Under a model crane's lifting frame, this floor lands on container roofs of 480 × 98 mm and keeps the lock mechanism together. From the middle of its underside, a block of 48 × 88 mm stands at each end, centred 214 mm out and held at (±198, ±36) mm. The blocks' guides, 16 × 7.4 mm, pass down through the floor at (±222, ±36) mm, and 3 mm feelers with 7 mm collars at (±198, ±20) mm. Cranks move above the blocks, up to 30.5 mm high. The hood's end walls leave 476 mm between them. The ropes' pull goes through hood and blocks, so the floor sees only the landing, about 16 N, but its weight hangs on the hoist. Indoors; five a year.

A light tray is wanted, so I take 2 mm 5052-H32, which bends well to a 2 mm inner radius, laser cut and anodised.

It is 98 mm wide, like the roof. Between the bends 90 mm stays flat, enough for the 88 mm blocks. The long edges turn up to 35 mm, which stiffens the floor and hides the moving cranks. The ends stay open, because the hood closes them.

The guide slots are 17 × 8.4 mm, half a millimetre free all round, so the blocks set the guides' position and the sheet doesn't. The feeler holes are 4.4 mm: the pin runs free, and its collar rests on the sheet. Four 3 mm holes take press-in studs for the blocks. Two windows of 150 × 56 mm save 2 × 150 × 56 × 2 mm³, about 90 g.

The model, in FreeCAD:

```python
"""Spreader base."""

import FreeCAD as App
import Part
from FreeCAD import Vector

THICK = 2
SPREADER_HALF = 240
SPREADER_W = 98
SPREADER_RIM = 35
LOCK_X = 222
LOCK_Y = 36
LOCK_GUIDE = (16, 7.4)
FEELER_X = 198
FEELER_Y = 20
FEELER_D = 3
SIDES = (-1, 1)


def grid(width, length):
    return [(a * width / 2, b * length / 2) for a in SIDES for b in SIDES]


def holes(d, points, depth):
    """Holes that start at the points."""
    return [Part.makeCylinder(d / 2, depth, Vector(x, y, 0)) for x, y in points]


def fold(w, rim, t, start, end):
    """Sheet bent square at both sides and drawn along X."""
    points = [(-w, rim), (-w, 0), (w, 0), (w, rim),
              (w - t, rim), (w - t, t), (-w + t, t), (-w + t, rim)]
    outline = Part.makePolygon([Vector(start, y, z) for y, z in points + points[:1]])
    sheet = Part.Face(outline).extrude(Vector(end - start, 0, 0))
    for z, radius in ((0, 2 * t), (t, t)):
        bends = [e for e in sheet.Edges
                 if abs(e.BoundBox.XLength - (end - start)) < 0.01
                 and abs(e.CenterOfMass.z - z) < 0.01]
        sheet = sheet.makeFillet(radius, bends)
    return sheet


def slots(centres, length, width, depth):
    r, a = width / 2, (length - width) / 2
    cuts = []
    for x, y in centres:
        outline = Part.Wire([
            Part.LineSegment(Vector(x - a, y - r, 0), Vector(x + a, y - r, 0)).toShape(),
            Part.Arc(Vector(x + a, y - r, 0), Vector(x + a + r, y, 0), Vector(x + a, y + r, 0)).toShape(),
            Part.LineSegment(Vector(x + a, y + r, 0), Vector(x - a, y + r, 0)).toShape(),
            Part.Arc(Vector(x - a, y + r, 0), Vector(x - a - r, y, 0), Vector(x - a, y - r, 0)).toShape(),
        ])
        cuts.append(Part.Face(outline).extrude(Vector(0, 0, depth)))
    return cuts


def window(x0, x1, y0, y1, z0, z1, radius):
    box = Part.makeBox(x1 - x0, y1 - y0, z1 - z0, Vector(x0, y0, z0))
    corners = [e for e in box.Edges if abs(e.CenterOfMass.z - (z0 + z1) / 2) < 0.01]
    return box.makeFillet(radius, corners)


LOCKS, FEELERS, STUDS = grid(2 * LOCK_X, 2 * LOCK_Y), grid(2 * FEELER_X, 2 * FEELER_Y), grid(2 * FEELER_X, 2 * LOCK_Y)

w, half = SPREADER_W / 2, SPREADER_HALF - THICK
base = fold(w, SPREADER_RIM, THICK, -half, half)
cuts = [window(x0, x1, -28, 28, 0, THICK, 10) for x0, x1 in ((-170, -20), (20, 170))]
cuts += slots(LOCKS, LOCK_GUIDE[0] + 1, LOCK_GUIDE[1] + 1, THICK)
cuts += holes(FEELER_D + 1.4, FEELERS, THICK)
cuts += holes(3, STUDS, THICK)

result = base.cut(cuts)
Part.show(result)
```
